- Holds the fixed end of the extension spring that lifts an instrument's lid.
- Stands on an aluminium deck 8 mm thick; the deck's top is the datum.
- The spring runs level, its axis 32 mm above the deck. It ends in a hook of 0.8 mm wire, about 5.4 mm across inside.
- Pull: largest with the lid shut, 0.30 N/mm × 28 mm = 8.4 N. It falls as the lid opens, and the hook must not wander up or down.
- Other units are mounted close by on the deck, so the foot should need no flange or nut.
- Indoors, with occasional splashes of salt buffer.
- 300 a year.

A plain pin does this job. I take 6 mm bright bar of stainless 303, which keeps its drawn surface over most of the length, and turn only the two ends, so little sticks out of the collet while it is cut. It is passivated against splashes.

The foot is a knurled 4 mm shank, 7 mm long, pressed into the 8 mm deck. The step to 6 mm seats on the deck and sets the height.

A groove 2 mm wide and 4 mm across lies at 32 mm. It keeps the 0.8 mm hook at its height and leaves the hook free to turn. The pin ends 3 mm above the groove's middle, with a small chamfer.

The pull bends the shank with 8.4 × 32 = 270 N·mm, or 43 MPa on 4 mm. The 6 mm body gives less than 0.01 mm at the hook.

CAD program (build123d, mm):

```python
"""Anchor post."""

from build123d import *

SHANK_L = 7
DECK_Z = 145
DECK_T = 8
DECK_TOP = DECK_Z + DECK_T
LID_Z = 171
SPRING_W = 14


def outline(points, radius=0, plane=Plane.XY):
    """A sketch through the points; a third number is that corner's own radius."""
    with BuildSketch() as sketch:
        Polygon(*[p[:2] for p in points], align=None)
        for x, y, *own in points:
            if r := own[0] if own else radius:
                fillet(sketch.vertices().sort_by_distance((x, y, 0))[0], r)
    face = sketch.sketch.face()
    return plane * (face if face.normal_at().Z > 0 else -face)


def turned(profile):
    """A solid of revolution about z through (radius, z)."""
    with BuildPart() as piece:
        revolve(outline(profile, plane=Plane.XZ), Axis.Z)
    return piece.part


reach = LID_Z + SPRING_W - DECK_TOP

result = turned([(0, -SHANK_L), (1.7, -SHANK_L), (2, 0.5 - SHANK_L), (2, 0), (3, 0), (3, reach - 1), (2, reach - 1), (2, reach + 1), (3, reach + 1), (3, reach + 2.7), (2.7, reach + 3), (0, reach + 3)])
```
